The spring barrel that balances a robot's arm is open at its rear end, where the springs go in. This part closes it against chips and coolant.

- The barrel's rim is a flat hexagon, 300 mm across flats, with corners rounded to 35 mm. Flange sealant goes between the rim and this part.
- Only the six corners have metal enough for M6 threads, centred 156 mm from the barrel's axis.
- Inside, the end of a moving rod comes within 3 mm of the rim's plane once in each swing.
- The springs don't bear on this part. It sees its own weight, spray and the odd knock.
- It comes off when the springs are changed. They stay loaded, with 14 kN at the least, and a screw in the rod's end, right behind this part, holds them.
- Yearly need: 150.

With the rod's end only 3 mm from the rim, nothing may reach inward near the middle, so no dish or rib. That leaves a flat plate, located by its screws.

I cut it by laser from 3 mm S235 sheet and paint it. No spring force reaches it, so 3 mm only has to stay flat between the screws and stand a knock.

The outline repeats the rim, 300 mm across flats with 35 mm corners, so that no edge stands out to catch chips. Six 6.6 mm holes lie on a 312 mm circle, one at each corner, where the barrel can take threads. The rounded corner reaches 168 mm from the axis, which leaves 8.5 mm of sheet outside each hole. All six corners are alike, so the lid fits in any position.

Whoever takes the lid off finds the screw that holds back 14 kN or more, and undoing it would let the springs fly out. A bare lid would give no warning of that. So its outer face carries a label, 100 mm wide, that warns of loaded springs and says to secure the plate they press on before that screw is touched. The label is printed polyester film under a clear laminate, to stand the coolant. It is stuck on when the paint is hard, before the lid is fitted.

The part in CadQuery (millimetres):

```python
"""Barrel lid."""

import math
import cadquery as cq


def polar(radius, angle):
    return radius * math.cos(math.radians(angle)), radius * math.sin(math.radians(angle))


def circle_of(d, count, start=0):
    return [polar(d / 2, start + 360 * k / count) for k in range(count)]


CLEARANCE = {3: 3.4, 4: 4.5, 5: 5.5, 6: 6.6, 8: 9, 10: 11, 12: 13.5, 16: 17.5, 20: 22}
LID = 3
BARREL_FLATS = 300
BARREL_CORNER = 35

# its outer face, at z = LID, carries the label that warns of loaded springs
cover = (
    cq.Workplane("XY")
    .polyline(circle_of(BARREL_FLATS / math.cos(math.radians(30)), 6, 30))
    .close()
    .extrude(LID)
    .edges("|Z")
    .fillet(BARREL_CORNER)
)
holes = (
    cq.Workplane("XY")
    .pushPoints(circle_of(312, 6, 30))
    .circle(CLEARANCE[6] / 2)
    .extrude(LID)
)

result = cover.cut(holes)
```
